On a scrubber's output shaft a rubber lip seal keeps gearbox grease in and dirty detergent out. It needs a running surface that can be replaced without changing the shaft.

Heights are from the hub face below the seal.

- Shaft: 19.96 mm diameter up to 11, then widening to the bearing's seat, which is 20.01 mm from 11.5 up; vertical, 175 rpm.
- Hub face at 0; inner ring of a 20 mm bore ball bearing at 12. This part fills the space between them and passes on the clamping force of an M8 screw, about 10 kN, plus 250 N of machine weight.
- Seal: for a 25 mm shaft, lip at about 6.5. It is already in its housing when this part is pushed up through it from below.
- No grease may creep along the shaft.
- Grit and detergent reach the lower side.
- 1,500 a year, for 2,500 hours of running.

Grit under a rubber lip cuts a groove in soft steel, and detergent rusts plain steel. Hardened 420 stainless resists both. The sleeve is turned, hardened, then ground in the bore and where the lip runs.

It is a ring of 20 mm bore, 25 mm outside and 12 mm long. The upper end enters the seal first, so it has a lead-in 1 mm deep over 2.75 mm, an angle of 20 degrees, which opens the lip without turning it over. The full diameter runs from 0 to 9.25 mm, so the lip at 6.5 mm sits well on it.

The upper end reaches out to 23 mm diameter, but the corner of the bearing's bore is rounded, which can take up to 1 mm all round. At worst the two touch from 22 to 23 mm. That is 35 mm², and 10 kN gives about 280 MPa. Hardened 420 yields above 1,000 MPa, so it holds. The 0.04 mm of play on the shaft leaves room for an anaerobic sealant, which closes the path for grease.

The bearing's seat reaches 0.5 mm into the upper end, and a plain bore would be 0.01 mm too small for it. So that end of the bore has a chamfer of 0.8 mm at 45 degrees. It starts at 11.2 mm, where the shaft is still only 19.98 mm. The chamfer opens to 21.6 mm, so the worst contact with the bearing stays as above.

CAD program (CadQuery, mm):

```python
"""Seal sleeve."""

import cadquery as cq

BEARING_BORE = 20
BEARING_W = 12
BEARING_TOP = 81
CLIP_Z = BEARING_TOP - 2 * BEARING_W
SLEEVE_D = 25
SLEEVE_LEAD = (1, 2.75)
BORE_CHAMFER = 0.8  # clears the bearing's seat on the shaft
HUB_TOP = 45

r, length = SLEEVE_D / 2, CLIP_Z - HUB_TOP

result = (
    cq.Workplane("XZ")
    .polyline([
        (BEARING_BORE / 2, 0),
        (r, 0),
        (r, length - SLEEVE_LEAD[1]),
        (r - SLEEVE_LEAD[0], length),
        (BEARING_BORE / 2 + BORE_CHAMFER, length),
        (BEARING_BORE / 2, length - BORE_CHAMFER),
    ])
    .close()
    .revolve(360, (0, 0, 0), (0, 1, 0))
)
```
